Cover for the belt drive on the back of a robot's elbow, against welding dust and fingers. Datum: the roll axis on the machined face; X to the robot's left, sizes in mm.

Under it run an 80 mm pulley on the axis and a 52 mm one at X 116.5, up to 37 off the face. Motor leads leave the housing at X −91 and bend in to the axis, reaching 59 off the face. An 18 mm torch cable comes out on the axis through a bought grommet, which needs a 26 mm hole in a 3 mm wall and has a brim 2 mm proud of it outside. A live brass socket ends 68 off the face, right behind.

The face has M4 threads at X 158, ±30; 64, ±62; and −84, ±38. They are 6.5 deep. Liquid gasket seals the joint. Service takes the cover off to reach the belt, once the torch cable is drawn out and the wire feeder, which carries the socket, is off. 400 a year.

Between the leads at 59 mm and the socket at 68 mm there is little room, so the cover is 63 mm deep with a 3 mm wall. That leaves 1 mm inside and 5 mm outside, or 3 mm at the grommet's brim. The cover must come back about 60 mm to clear the leads, so it can't come off while the socket is in place: the torch cable and the feeder go first.

ABS is light, tough and doesn't conduct, which matters beside a live socket. The shape is a deep shell with six screw wells, and moulding makes it in one shot. Inside and outside draw straight apart with 1 to 2° of draft, so the tool needs no slides.

The threads are shallow, so the screws must be short. Each well sinks the head to 5 mm above the face, and an M4 × 10 then reaches 5 mm into the metal. The wells are sleeves with walls of 2 to 2.5 mm, near the shell's own thickness, to limit sink marks. The four at X 158 and 64 merge with the tall sides and stiffen them. Their outer wall is uneven: it thins from 3.8 mm at the seat to 1.3 mm at 54 mm off the face, and runs out to a thin edge where the well cuts the rounded rim, 4 to 5 mm below the top. The screws don't load that edge, as their heads bear at the foot. The two wells at X −84 stand up to 4 mm clear of the sides.

The part in build123d (millimetres):

```python
"""Roll belt cover."""

import math
from collections import namedtuple
from build123d import *

DRAFT = 1.5
STOCK = 3
PITCH = {3: 0.5, 4: 0.7, 5: 0.8, 6: 1, 8: 1.25, 10: 1.5, 12: 1.75, 16: 2, 20: 1.5, 25: 1.5}
CLEAR = {3: 3.4, 4: 4.5, 5: 5.5, 6: 6.6, 8: 9, 10: 11, 12: 13.5, 16: 18}
HEAD = {3: 5.5, 4: 7, 5: 8.5, 6: 10, 8: 13, 10: 16, 12: 18, 16: 24}
LEAD_IN = 0.5
RAMP_ANGLE, RAMP_L = 20, 3  # leads an O-ring into its bore
SLIP = 0.04  # off the diameter of a spigot that slides into its bore
NOTCH_W = 6
Holes = namedtuple("Holes", "face at d depth kind through sink", defaults=("plain", True, None))
Bores = namedtuple("Bores", "face steps")
Flat = namedtuple("Flat", "face size r deep")
Notch = namedtuple("Notch", "face start end deep")
PinSlot = namedtuple("PinSlot", "face at d deep")


def facing(way, x=0, y=0, z=0):
    """The plane through a point that looks along an axis, such as "-Y"."""
    normal = Vector(*[(way[1] == axis) * (1 if way[0] == "+" else -1) for axis in "XYZ"])
    return Plane((x, y, z), x_dir=(0, 1, 0) if way[1] == "X" else (1, 0, 0), z_dir=normal)


def slot_ends(slot):
    """The two end circles of a dowel's slot, 1 to each side of it."""
    at = Vector(*slot.at)
    return [(*tuple(at + at.normalized() * way)[:2], (slot.d + SLIP) / 2) for way in (-1, 1)]


def clearance(face, at, size, depth, sunk=0):
    return Holes(face, at, CLEAR[size], depth, sink=(math.ceil(HEAD[size] + 1), sunk) if sunk else None)


TOP = facing("+Z")
COVER_HOLE_D = 26
J4_COVER = [(152, -44, 14), (152, 44, 14), (0, 0, 78), (-92, 34, 14), (-92, -34, 14), (0, 0, 78)]
J4_COVER_DEPTH, J4_COVER_WALL, J4_COVER_SEAT, J4_COVER_HOLES = 63, 3, 5, [(158, 30), (158, -30), (64, 62), (64, -62), (-84, 38), (-84, -38)]


def spun(profile, at=Plane.XY):
    """A solid of revolution about the plane's Z from (radius, z) corners."""
    points = [Vector(r, 0, z) for k, (r, z) in enumerate(profile) if (r, z) != profile[k - 1]]
    return Solid.revolve(Face(Wire.make_polygon(points)), 360, Axis.Z).moved(at.location)


def oblong(x0, x1, y0, y1, r):
    return [(x1 - r, y0 + r, r), (x1 - r, y1 - r, r), (x0 + r, y1 - r, r), (x0 + r, y0 + r, r)]


def centred(w, h, r):
    return oblong(-w / 2, w / 2, -h / 2, h / 2, r)


def around(circles, inset=0):
    """The outline that a belt takes round the circles (x, y, radius), counter-clockwise."""
    circles = [(Vector(x, y), r - inset) for x, y, r in circles]
    normals = []
    for (a, ra), (b, rb) in zip(circles, circles[1:] + circles[:1]):
        way = b - a
        normals.append(math.atan2(way.Y, way.X) - math.acos((ra - rb) / way.length))
    on = lambda k, angle: circles[k][0] + Vector(math.cos(angle), math.sin(angle)) * circles[k][1]
    edges = []
    for k, (_, r) in enumerate(circles):
        if abs(r) > 1e-9:
            sweep = (normals[k] - normals[k - 1]) % math.tau - (math.tau if r < 0 else 0)
            edges.append(Edge.make_three_point_arc(*(on(k, normals[k - 1] + sweep * f) for f in (0, 0.5, 1))))
        edges.append(Edge.make_line(on(k, normals[k]), on((k + 1) % len(circles), normals[k])))
    return Wire(edges)


def plate(circles, z0, z1, at=Plane.XY, inset=0):
    return Solid.extrude(Face(around(circles, inset)).moved(at.offset(z0).location), at.z_dir * (z1 - z0))


def slab(circles, z0, z1, at=Plane.XY, edge=(0, 0), parting=0, inset=0, draft=DRAFT):
    """An outline drawn out to both sides of the parting with draft, its two rims rounded."""
    levels = sorted({z0, z1, min(max(parting, z0), z1)})
    lean = lambda z: inset + abs(z - parting) * math.tan(math.radians(draft))
    solid = Solid.make_loft([around(circles, lean(z)).moved(Pos(0, 0, z)) for z in levels], ruled=True)
    for z, r in zip((z0, z1), edge):
        if r:
            solid = solid.fillet(r, [e for e in solid.edges() if abs((e @ 0.3).Z - z) < 1e-4 and abs((e @ 0.7).Z - z) < 1e-4])
    return solid.moved(at.location)


def hole_shape(holes):
    """One hole of a pattern, from its face down; a blind thread ends in its tap drill."""
    r, deep = holes.d / 2, -holes.depth
    profile = [(0, 0), (holes.sink[0] / 2, 0), (holes.sink[0] / 2, -holes.sink[1]), (r, -holes.sink[1])] if holes.sink else [(0, 0), (r, 0)]
    profile.append((r, deep))
    if holes.through:
        return spun(profile + [(0, deep)])
    if holes.kind == "tap":
        r, end = r - PITCH[holes.d] / 2, deep - 3 * PITCH[holes.d]
        profile += [(r, deep), (r, end)]
        deep = end
    return spun(profile + [(0, deep - r * math.tan(math.radians(20)))])


def bore_shape(bores, above=STOCK + 2):
    """Stepped bores, cut from above their face so that the casting's stock goes too."""
    profile, level = [(0, above)], above
    for d, depth, *fit in bores.steps:
        mouth = min(level, 0)
        wide, long = (RAMP_L * math.tan(math.radians(RAMP_ANGLE)), RAMP_L) if fit == ["seal"] else (LEAD_IN, LEAD_IN)
        profile += [(d / 2 + wide, level), (d / 2 + wide, mouth), (d / 2, mouth - long)] if fit else [(d / 2, level)]
        profile.append((d / 2, -depth))
        level = -depth
    return spun(profile + [(0, level)], bores.face)


def places(holes, lift=0):
    return [holes.face.location * Pos(x, y, lift) for x, y in holes.at]


def machine(*features):
    """Cuts flats, notches, slots, bores and hole patterns from the piece that is being built."""
    for flat in (f for f in features if isinstance(f, Flat)):
        add(plate(centred(*flat.size, flat.r), 0, flat.deep, flat.face), mode=Mode.SUBTRACT)
    for notch in (f for f in features if isinstance(f, Notch)):
        add(plate([(*notch.start, NOTCH_W / 2), (*notch.end, NOTCH_W / 2)], -notch.deep, STOCK, notch.face), mode=Mode.SUBTRACT)
    for slot in (f for f in features if isinstance(f, PinSlot)):
        add(plate(slot_ends(slot), -slot.deep, STOCK, slot.face), mode=Mode.SUBTRACT)
    for cuts in ([bore_shape(f) for f in features if isinstance(f, Bores)],
                 [hole_shape(f).moved(place) for f in features if isinstance(f, Holes) for place in places(f)]):
        if cuts:
            add(cuts, mode=Mode.SUBTRACT)


def roll_cover_bosses(r0, r1, z0):
    return [spun([(0, z0), (r0, z0), (r1, J4_COVER_DEPTH), (0, J4_COVER_DEPTH)], TOP.shift_origin((x, y, 0))) for x, y in J4_COVER_HOLES]


def roll_cover_hollow():
    return slab(J4_COVER, 0, J4_COVER_DEPTH - J4_COVER_WALL, edge=(0, 6), inset=J4_COVER_WALL, draft=2) - roll_cover_bosses(6, 7.5, 0)


top = TOP.offset(J4_COVER_DEPTH)
with BuildPart() as part:
    add(slab(J4_COVER, 0, J4_COVER_DEPTH, edge=(0, 9), draft=2))
    add(roll_cover_hollow(), mode=Mode.SUBTRACT)
    add(roll_cover_bosses(4, 5, J4_COVER_SEAT), mode=Mode.SUBTRACT)
    machine(clearance(TOP.offset(J4_COVER_SEAT), J4_COVER_HOLES, 4, J4_COVER_SEAT), Holes(top, [(0, 0)], COVER_HOLE_D, J4_COVER_WALL))

result = part.part
```
